A pitot tube hangs under the right wing of an unmanned aeroplane, and the 1.2 mm plastic skin there is too thin to hold its screws, so this part backs the skin from inside. The tube's flange is 18 mm wide and has two 2.9 x 16 mm tapping screws, 12 mm either side of its centre along the span; between them two hoses of 3.6 mm diameter pass up into the wing, their centres 4.4 mm apart. The probe's tip is 65 mm ahead of the flange's centre and may be knocked upward or downward with 20 N in handling, and 200 are needed a year.

The screws need depth to bite in. A knock of 20 N at 65 mm gives 1.3 N·m, which the flange turns into a pull over half its width: 1,300 / 9 = 144 N. A downward knock also pulls with its own 20 N, which makes 164 N, or 82 N a screw. I take 12 mm birch plywood, so the thread holds through 12 mm of wood where the skin alone offers 1.2 mm.

Outline and holes are cut by laser in one pass. The block measures 42 x 24 mm with 6 mm corners, which spreads the load over the skin that it is bonded to.

The two hoses together are 8 mm across, and a 12 mm hole passes them with room to spare. It leaves about 5 mm of wood to each 2.1 mm pilot hole.

The part in FreeCAD (millimetres):

```python
"""Pitot doubler."""

import FreeCAD as App
import Part
from FreeCAD import Vector

PITOT_HOLE_D = 12
PITOT_SCREWS = (-12, 12)
DOUBLER_T = 12


def plate(length, width, radius, thickness):
    """A flat piece, with its middle at z = 0."""
    flat = Part.makeBox(length, width, thickness,
                        Vector(-length / 2, -width / 2, -thickness / 2))
    corners = [e for e in flat.Edges if e.BoundBox.ZLength > thickness / 2]
    return flat.makeFillet(radius, corners)


doubler = plate(2 * PITOT_SCREWS[1] + 18, 24, 6, DOUBLER_T)

holes = [Part.makeCylinder(PITOT_HOLE_D / 2, DOUBLER_T + 2, Vector(0, 0, -DOUBLER_T / 2 - 1))]
for x in PITOT_SCREWS:
    holes.append(Part.makeCylinder(1.05, DOUBLER_T + 2, Vector(x, 0, -DOUBLER_T / 2 - 1)))

result = doubler.cut(holes)
Part.show(result)
```
